Some customers will add a positioning antenna ahead of the mast on their survey boat. Every boat gets the arm for it, 20 a year, whether or not the antenna is ordered.

- Seat: the flat top of a block 30 mm long and 60 mm wide, with two M6 threads 32 mm apart across the boat. Their midpoint is the datum, which is also the middle of the block's top.
- Antenna: two M6 screws from above, on the centre line, 70 and 115 mm ahead of the datum. A nut below cannot be reached afloat.
- Load: allow for 1 kg at 5 g, so 50 N up or down.
- No sharp corners at the free end, where people handle the boat.
- Salt spray and sun.

A flat cantilever is enough here. With 50 N midway between the antenna's screws, 77 mm ahead of the block, the arm is bent by 3.9 N m. In 8 mm plate, 55 mm wide at that point, this is under 7 MPa.

So the thickness is set by the threads instead: 8 mm of 6061 gives an M6 screw 1.3 diameters of engagement, and no nuts are needed below. The arm is 60 mm wide at its rear end and tapers to 32 mm at the tip, 145 mm ahead of the datum, where the corners have 12 mm radii.

Two 6.6 mm holes, 32 mm apart, take the screws into the block. The outline is cut by laser, the holes are drilled and tapped in a jig, and powder coat protects it from salt.

CAD program (OpenSCAD, mm):

```openscad
// Antenna arm.

$fn = 96;
eps = 0.01;

SIDES = [-1, 1];  // port, starboard
CLEAR_6 = 6.6;  // clearance hole
ARM_BLOCK = [30, 60, 44];
ARM = [160, 60, 8];

ARM_FIXINGS = [for (s = SIDES) [0, s * 16]];
ARM_SPARES = [[-70, 0], [-115, 0]];  // screws for an optional positioning antenna
SPARE_DIAMETER = 6;

length = ARM[0];
width = ARM[1];
thickness = ARM[2];
back = ARM_BLOCK[0] / 2;
front = back - length;
front_width = 32;
back_radius = 2;
front_radius = 12;
taper = atan((width - front_width) / 2 / length);  // angle of each long edge

// Half the arm's width at x, before the corners are rounded
function half_width(x) = front_width / 2 + (x - front) * tan(taper);

// A pair of round corners at x, touching both long edges
module corners(x, radius) {
    for (s = SIDES)
        translate([x, s * (half_width(x) - radius / cos(taper))])
            circle(radius);
}

module outline() {
    hull() {
        corners(back - back_radius, back_radius);
        corners(front + front_radius, front_radius);
    }
}

// Holes through the plate
module drill(centres, diameter) {
    for (p = centres)
        translate([p[0], p[1], -eps])
            cylinder(d = diameter, h = thickness + 2 * eps);
}

difference() {
    linear_extrude(thickness) outline();
    drill(ARM_FIXINGS, CLEAR_6);
    drill(ARM_SPARES, SPARE_DIAMETER);
}
```
